Five leads rise past a fixed electronics tray to a robot neck that turns 45° each way. This piece holds them below their slack loop, so that the movement doesn't reach their plugs. Make 60 a year.

Datum: the M4 screw hole in the tray's upright rear face; y points away from the tray, z up.

- It is held by that one screw, driven from behind.
- The leads pass upright at y = 80, about 14 mm below the screw.
- Their places and diameters are x = -14 (2.5 mm), -7.5 (4.8), 0 (4.8), 7.5 (3) and 14 (2.5).
- Leads go in and out sideways, with their plugs already fitted.
- A tug of 5 N may come upward at the leads.
- Indoor use, within 50 °C.

Plugs rule out closed holes, so each lead snaps into a round seat through a mouth 0.8 of its diameter wide. The mouths face away from the tray, where a hand can reach. The seats are 0.1 mm larger than the leads, and at least 2.6 mm of material stays between them.

Such loose seats keep a lead in its place but don't grip it lengthwise: alone, they would let the 5 N tug slide it upward and reach its plug. Each lead therefore gets a 2.5 mm wide cable tie, pulled tight round it right under the head, with its lock on the mouths' side. The tie then stops against the head's underside. Its strap is about 1 mm thick, so two pass side by side in the 2.7 mm between the thick leads. To take a lead out, its tie is cut first.

Sintered PA12 gives these five different seats without a tool, and its slight spring suits the snap.

A 12 × 12 mm arm reaches out to a head 36 mm wide. At the tray a 4 mm foot rises past the screw, which leaves the screw's head clear above the arm. The foot is the weak place: 5 N × 80 mm = 400 N mm across the screw hole, where (12 - 4.5) × 4²/6 = 20 mm³ remains. That is 20 MPa, under half of what PA12 bears.

The part in CadQuery (millimetres):

```python
"""Cable comb. The leads clip into its slots; with a tie on each under the head, the turning neck doesn't pull at their plugs.

Drawn in the robot's coordinates: the datum, the screw hole at the tray's rear face, lies at (0, -2, 278). The axes point as in the brief.
"""

import cadquery as cq

SPINE = 40
SPINE_Y = -25
TRAY_T = 3
TRAY_Z = 214
TRAY_BOLTS = (-64, 64)
COMB_Y, COMB_Z, COMB_BAR, COMB_FOOT = 78, 264, 12, 4
COMB_SLOTS = {"right": (-14, 2.5), "minus": (-7.5, 4.8), "plus": (0, 4.8), "signal": (7.5, 3), "left": (14, 2.5)}  # x and diameter of each lead that crosses the yaw joint

tray, screw, half = SPINE_Y + SPINE / 2 + TRAY_T, TRAY_Z + TRAY_BOLTS[1], COMB_BAR / 2
comb = (
    cq.Workplane("XY", origin=(0, 0, COMB_Z))
    .polyline([(0, tray), (half, tray), (half, COMB_Y - half), (3 * half, COMB_Y - half), (3 * half, COMB_Y + 3), (0, COMB_Y + 3)])
    .mirrorY()
    .extrude(half, both=True)
)
for x, d in COMB_SLOTS.values():
    slot = (
        cq.Workplane("XY", origin=(x, COMB_Y, COMB_Z))
        .circle(d / 2 + 0.05)
        .extrude(half, both=True)
        .moveTo(0, COMB_BAR / 2)
        .rect(0.8 * d, COMB_BAR)
        .extrude(half, both=True)
    )
    comb = comb.cut(slot)

foot = cq.Workplane("XY", origin=(0, tray, COMB_Z)).box(COMB_BAR, COMB_FOOT, screw + 7 - COMB_Z, centered=(True, False, False))
hole = cq.Workplane("XZ", origin=(0, tray, screw)).circle(4.5 / 2).extrude(-COMB_FOOT)

result = comb.union(foot).cut(hole)
```
